- Inside a toy's gearbox, it takes motion from a vertical spindle to an idler that drives the side display.
- Heights are from the top of the 6 mm thrust pad, which the spindle's foot passes through.
- Spindle: 2.0 mm in diameter and knurled, up to a shoulder at 6.9 mm, where it grows to 2.5 mm. The part goes on from below.
- Idler: 30 teeth, module 0.5, 20 degree pressure angle, axis 19.0 mm away, teeth from 0.2 to 1.5 mm.
- The part also carries the spindle's downward thrust to the pad, with 0.2 mm of end float each way; above the hub, the lid's bearing starts at 7.1 mm.
- Room: 13 mm radius round the spindle; the floor lies at -0.5 mm.
- Duty: 57 rpm, and at most 23 mN m, where a clutch slips.
- Quantity: 200,000 a year.

Module 0.5 at a centre distance of 19 mm needs 76 teeth in all, so this gear has 46 and is 24 mm over the tips. At 23 mN m the tooth force is 2 N. Teeth 1.3 mm wide, the same as the idler's, carry that easily in acetal, which also runs on the pad with little grease.

So thin a wheel would wobble on a 2 mm shaft. A hub of 4.4 mm therefore rises all the way to the spindle's shoulder and gives a press length of 6.4 mm, without the lead-in. The bore is 1.98 mm. Its lead-in is at the hub's end, because that end goes on first and seats on the shoulder.

The back is flat and takes the thrust. The gate lies there in a dimple 0.5 mm deep, beyond the edge of the pad. Teeth, hub and bore come from one side of the injection mould, which keeps them concentric.

The model, in CadQuery:

```python
"""Side drive gear. Its flat back lies at z = 0, which is 0.2 mm above the top of the thrust pad; the hub points up."""

from math import acos, cos, degrees, pi, radians, sin, tan
import cadquery as cq

WALL = 1.3
LOW_DRAFT = 0.6
PLAY = 0.2  # running clearance and end float
LEAD_IN = 0.3
SHAFT = 2
GRIP = 0.02  # on the plain wire; each hub sits on a knurl that stands 0.1 proud and is drawn plain
PRESS_BORE = SHAFT - GRIP
DIMPLE, DIMPLE_DEPTH = 2, 0.5  # sunk round a gate, so that its stub stays under a face that runs
HUB = 4.4
MODULE = 0.5
PRESSURE = 20
BACKLASH = 0.08
CROWN_TEETH = 20
SIDE_DRIVE_TEETH = 46
CROWN_GAP = MODULE * (CROWN_TEETH / 2 + 1.25)  # from the idler's upper face to the axis of the shaft that it drives; the hub's height follows from it
CROWN_BACK = CROWN_GAP + WALL


def slope(height, draft):
    return abs(height) * tan(radians(draft))


def polar(r, angle):
    return r * cos(radians(angle)), r * sin(radians(angle))


def post(at, d, height, draft=LOW_DRAFT):
    """A drafted round post, or the pin that cores a hole, of diameter d at its tip."""
    return cq.Workplane("XY").center(*at).circle(d / 2 + slope(height, draft)).extrude(height, taper=draft)


def spur(teeth, width, module=MODULE):
    """Involute teeth from z = 0 up, with a tooth on +x."""
    pitch, angle = module * teeth / 2, radians(PRESSURE)
    base, tip, root = pitch * cos(angle), pitch + module, pitch - module * 1.25
    thick = module * pi / 2 - BACKLASH / 2

    def half_tooth(r):
        roll = acos(base / r)
        return degrees(thick / (2 * pitch) + tan(angle) - angle - tan(roll) + roll)

    radii = (root, (root + tip) / 2, tip)
    profile = cq.Workplane("XY")
    for k in range(teeth):
        middle = k * 360 / teeth
        rising, falling = ([polar(r, middle + side * half_tooth(r)) for r in radii] for side in (-1, 1))
        profile = profile.lineTo(*rising[0]) if k else profile.moveTo(*rising[0])
        profile = (
            profile.threePointArc(rising[1], rising[2])
            .lineTo(*falling[2])
            .threePointArc(falling[1], falling[0])
        )
    return profile.close().extrude(width)


hub = CROWN_BACK - PLAY
gate = (4, 0)

result = (
    spur(SIDE_DRIVE_TEETH, WALL)
    .union(post((0, 0), HUB, hub))
    .faces(">Z")
    .workplane(origin=(0, 0, hub))
    .cskHole(PRESS_BORE, PRESS_BORE + 2 * LEAD_IN, 90)
    .cut(post(gate, DIMPLE, DIMPLE_DEPTH, 10))
)
```
